This piece, 30 a year, closes a robot's welded aluminium upper hull from below against rain: it presses a sponge strip on the tub's rim and walls off the nose from behind. From the ground, centreline and mid-length, the rim is level at 323 mm, 216 mm to each side, from 291 mm behind to 410 mm ahead, then falls forward at 55° to the tub's front at 460 mm, the lowest 26 mm of the slope under a 2 mm plate with screw heads 2.75 mm high; the strip is 10 mm wide, 3 mm inside the rim's edge, needs a 4 mm gap and pushes back with 0.1 N/mm. The hull's sides are 434 mm apart inside, its back wall meets the ledge 293 mm behind, the nose plate leans back 11° from 515 mm ahead at 192 mm height, its lower edge 150 mm wide there and rising to 257 mm at the sides, and a camera bracket 112 mm wide must go into the nose from behind.

One bent sheet does both jobs, so no joint crosses the sealing face. It is 2 mm aluminium, laser-cut and welded to the hull all round.

The level part lies at 327 mm, 4 mm above the rim. It is 434 mm wide and so sets the distance between the hull's sides. A large opening leaves a border 16 mm wide along them, which covers the strip with 2 mm to spare inside. The strip's push bends that border with less than 2 MPa.

At the front the sheet turns down at 55°, 8 mm clear of the tub's slope and 3 mm clear of the screw heads on it, then upright at 466 mm, 6 mm ahead of the tub. Its lower corners are cut off to follow the nose.

An opening 124 mm wide runs round the lower bend and lets the camera bracket through. Seven holes for M4 clinch nuts beside and below it take a screwed cover.

CAD program (CadQuery, mm):

```python
"""Hull ledge."""

from math import atan2, cos, degrees, radians, sin, tan
import cadquery as cq

CLINCH_HOLE = {3: 4.2, 4: 5.4, 5: 6.4, 6: 8.7}
SHEET = 2.0
TUB_Y = 216
TUB_TOP = 323
TUB_REAR = -439
TUB_FRONT = 458
FRONT_TOP = 255
APRON_SLOPE = 55
SEAL_GAP = 4
GASKET = 1.0
REAR_X = TUB_REAR - GASKET - SHEET
SKIRT_GAP = 1  # between the tub's wall and the hull's side
HULL_IN = TUB_Y + SKIRT_GAP
KINK = (-297, 326)
BACK_LEAN = 25
LEDGE_Z, LEDGE_WIDTH, APRON_GAP, NOSE_BACK = TUB_TOP + SEAL_GAP, 16, 8, TUB_FRONT + SHEET + 6  # the hull's sealing face, which runs on down as the nose's back wall
JAW_Z = 257
CHIN, CHIN_Y, NOSE_LEAN = (515, 192), 75, 11
NOSE_WAY, NOSE_LAP = (62, 216, -70), 16  # the depth camera's way in through the nose's back wall: half width, sill, and top along the apron; its cover's overlap
NOSE_COVER_SCREWS = (-66, -22)  # along the apron; three more lie under the sill
TAIL_Z = 231
TAIL_SLOPE = degrees(atan2(KINK[1] - TAIL_Z, KINK[0] - REAR_X))


def window(plane, width, height, depth, r):
    """A block with rounded corners, centred on the workplane's origin."""
    block = plane.rect(width, height).extrude(depth)
    return block.edges(cq.selectors.ParallelDirSelector(plane.plane.zDir)).fillet(r)


def back_x(z):
    return KINK[0] + (z - KINK[1]) * tan(radians(BACK_LEAN))


def nose_x(z):
    """The nose's inner face."""
    return CHIN[0] - (z - CHIN[1]) * tan(radians(NOSE_LEAN)) - SHEET / cos(radians(NOSE_LEAN))


def apron_x(z, above=0):
    """The rim's sloping front, or a face so far above it."""
    return TUB_FRONT - (z - FRONT_TOP) / tan(radians(APRON_SLOPE)) + above / sin(radians(APRON_SLOPE))


def apron_z(x, above=0):
    return FRONT_TOP + (apron_x(FRONT_TOP, above) - x) * tan(radians(APRON_SLOPE))


def tail_x(z, depth):
    """A face so far under the outside of the sloping cover behind the hull."""
    return KINK[0] + (z - KINK[1]) / tan(radians(TAIL_SLOPE)) + depth / sin(radians(TAIL_SLOPE))


APRON = cq.Plane(
    origin=(TUB_FRONT, 0, FRONT_TOP),
    xDir=(cos(radians(APRON_SLOPE)), 0, -sin(radians(APRON_SLOPE))),
    normal=(sin(radians(APRON_SLOPE)), 0, cos(radians(APRON_SLOPE))),
)
RIM_DEPTH = SHEET + SEAL_GAP


def make_hull_ledge():  # lies on the tub's seal, sets the hull's width, and shuts the nose from behind; welded all round
    rear, fall = back_x(LEDGE_Z + SHEET) + SHEET / cos(radians(BACK_LEAN)), tan(radians(NOSE_LEAN))
    chin, jaw = CHIN[1] - (CHIN[0] - NOSE_BACK - SHEET) * fall, JAW_Z - 1 - (nose_x(JAW_Z) - NOSE_BACK) * fall

    # bent strip: level ledge, apron and the nose's back wall
    top, front = LEDGE_Z + SHEET, NOSE_BACK + SHEET
    inner = [(apron_x(LEDGE_Z, APRON_GAP), LEDGE_Z), (NOSE_BACK, apron_z(NOSE_BACK, APRON_GAP))]
    outer = [(front, apron_z(front, APRON_GAP + SHEET)), (apron_x(top, APRON_GAP + SHEET), top)]
    ledge = (
        cq.Workplane("XZ")
        .polyline([(rear, LEDGE_Z), *inner, (NOSE_BACK, chin), (front, chin), *outer, (rear, top)])
        .close()
        .extrude(HULL_IN, both=True)
    )
    for corners, r in ((inner, SHEET), (outer, 2 * SHEET)):
        for x, z in corners:
            ledge = ledge.edges(cq.selectors.NearestToPointSelector((x, 0, z))).fillet(r)

    # opening over the tub
    x0, x1 = tail_x(TUB_TOP, RIM_DEPTH) + LEDGE_WIDTH, apron_x(TUB_TOP) - LEDGE_WIDTH
    level = cq.Workplane("XY", origin=((x0 + x1) / 2, 0, LEDGE_Z))
    ledge = ledge.cut(window(level, x1 - x0, 2 * (HULL_IN - LEDGE_WIDTH), SHEET, 20))

    # sloping lower edges of the back wall
    wall = cq.Workplane("YZ", origin=(NOSE_BACK, 0, 0))
    for s in (1, -1):
        ledge = ledge.cut(
            wall.polyline([(s * CHIN_Y, chin), (s * HULL_IN, jaw), (s * HULL_IN, chin)]).close().extrude(SHEET)
        )

    # the depth camera's way in
    half, sill, way_top = NOSE_WAY
    way = cq.Workplane("YZ", origin=(front, 0, (sill + LEDGE_Z) / 2))
    ledge = ledge.cut(window(way, 2 * half, LEDGE_Z - sill, -3 * SHEET, 6))
    apron = cq.Workplane(APRON).workplane(offset=APRON_GAP + SHEET)
    ledge = ledge.cut(window(apron, -2 * way_top, 2 * half, -3 * SHEET, 6))

    # screws of the nose's cover
    y, z = half + NOSE_LAP / 2, sill - NOSE_LAP / 2
    ledge = ledge.cut(
        cq.Workplane(APRON)
        .workplane(offset=APRON_GAP)
        .pushPoints([(u, s * y) for u in NOSE_COVER_SCREWS for s in (1, -1)])
        .circle(CLINCH_HOLE[4] / 2)
        .extrude(SHEET)
    )
    return ledge.cut(
        wall.pushPoints([(k * y, z) for k in (-1, 0, 1)]).circle(CLINCH_HOLE[4] / 2).extrude(SHEET)
    )


result = make_hull_ledge()
```
